- Job: the minus end of a row of AAA cells in a toy. It carries a cell's spring and passes the current to a soldered lead.
- Datum: the cell's axis.
- Spring: bought, conical. Its base turn is 7 mm across, of 0.5 mm wire, centred on the axis, and it presses with 5.6 N. It must not come off when cells are changed.
- Battery bay: the contact is pushed up from below into a slot 0.6 mm thick and 10.1 mm wide at the axis. There is room from 5.4 mm below the axis to 5.25 mm above it.
- Lead: 1 mm across, soldered above the bay's roof. The roof's upper face is 6.5 mm above the axis, the next ceiling 10.2 mm. A window 6 mm wide leads through the roof.
- Current: 0.4 A running.
- 100,000 a year.

The contact must hold itself, hold a spring and reach through a roof, all in one flat piece. I stamp it from 0.4 mm DC01 steel, nickel plated so that it solders and does not rust.

The plate is 10 × 10.4 mm. A barb stands out 0.3 mm on each edge and bites about 0.25 mm into the slot's sides, so no screw is needed.

Two tabs, 2 mm wide, are lanced out of the plate and step up to leave 0.5 mm for the wire. They are clinched over the spring's base turn on opposite sides, which keeps it centred and attached.

A tag 3 mm wide passes the window and ends 9.7 mm above the axis, half a millimetre under the ceiling. Its 1.1 mm hole lies 8.6 mm up, so the soldering iron works 1.5 mm clear of the plastic roof.

The part in CadQuery (millimetres):

```python
"""End contact."""

from math import radians, sqrt, tan
import cadquery as cq

CONTACT_T, CONTACT_H, CONTACT_W, CONTACT_CORNER, TAG_W, TAG_H, TAG_HOLE_D, TAG_HOLE_Y = 0.4, 10.4, 10, 0.6, 3, 4.5, 1.1, 8.6
BARB = [(0, 2), (0.3, 0.3), (0.3, -0.3), (0, -2)]  # on both edges of a contact: out from the edge, up from the middle
LANCE_Y, LANCE_W, LANCE_L = 3.7, 2, 1.8  # two lanced tabs are clinched on a spring's base turn
CELL_SPRING_WIRE = 0.5


def barbs(width):
    """The two barbs of a contact of this width."""
    barb = cq.Workplane("XY").polyline([(width / 2 + out, y) for out, y in BARB]).close().extrude(CONTACT_T)
    return [barb, barb.mirror("YZ")]


def lances(x):
    """The openings of the two tabs that hold the spring at x, and the tabs, which step up over its base turn."""
    root, step, t = LANCE_Y + LANCE_L / 2, CELL_SPRING_WIRE + CONTACT_T, CONTACT_T
    lean, tip = t * tan(radians(22.5)), root - LANCE_L + step * (sqrt(2) - 1)
    section = [(root + lean / 2, t), (root + lean / 2, 0), (root - lean / 2, 0), (root - lean / 2 - step, step), (tip, step), (tip, step + t), (root + lean / 2 - step, step + t)]
    tab = cq.Workplane("YZ").polyline(section).close().extrude(LANCE_W / 2, both=True)
    opening = cq.Workplane("XY").center(0, LANCE_Y).rect(LANCE_W, LANCE_L).extrude(t)
    return [[shape.rotate((0, 0, 0), (0, 0, 1), turn).translate((x, 0, 0)) for turn in (0, 180)] for shape in (opening, tab)]


def make_plus_contact():
    contact = cq.Workplane("XY").rect(CONTACT_W, CONTACT_H).extrude(CONTACT_T).edges("|Z").fillet(CONTACT_CORNER)
    for barb in barbs(CONTACT_W):
        contact = contact.union(barb)
    tag = (
        cq.Workplane("XY", origin=(0, CONTACT_H / 2, 0))
        .rect(TAG_W, 2 * TAG_H)
        .extrude(CONTACT_T)
        .edges("|Z")
        .fillet(CONTACT_CORNER)
        .faces(">Z")
        .workplane(origin=(0, TAG_HOLE_Y, 0))
        .hole(TAG_HOLE_D)
    )
    return contact.union(tag)


openings, tabs = lances(0)
contact = make_plus_contact()
for opening in openings:
    contact = contact.cut(opening)
for tab in tabs:
    contact = contact.union(tab)

result = contact
```
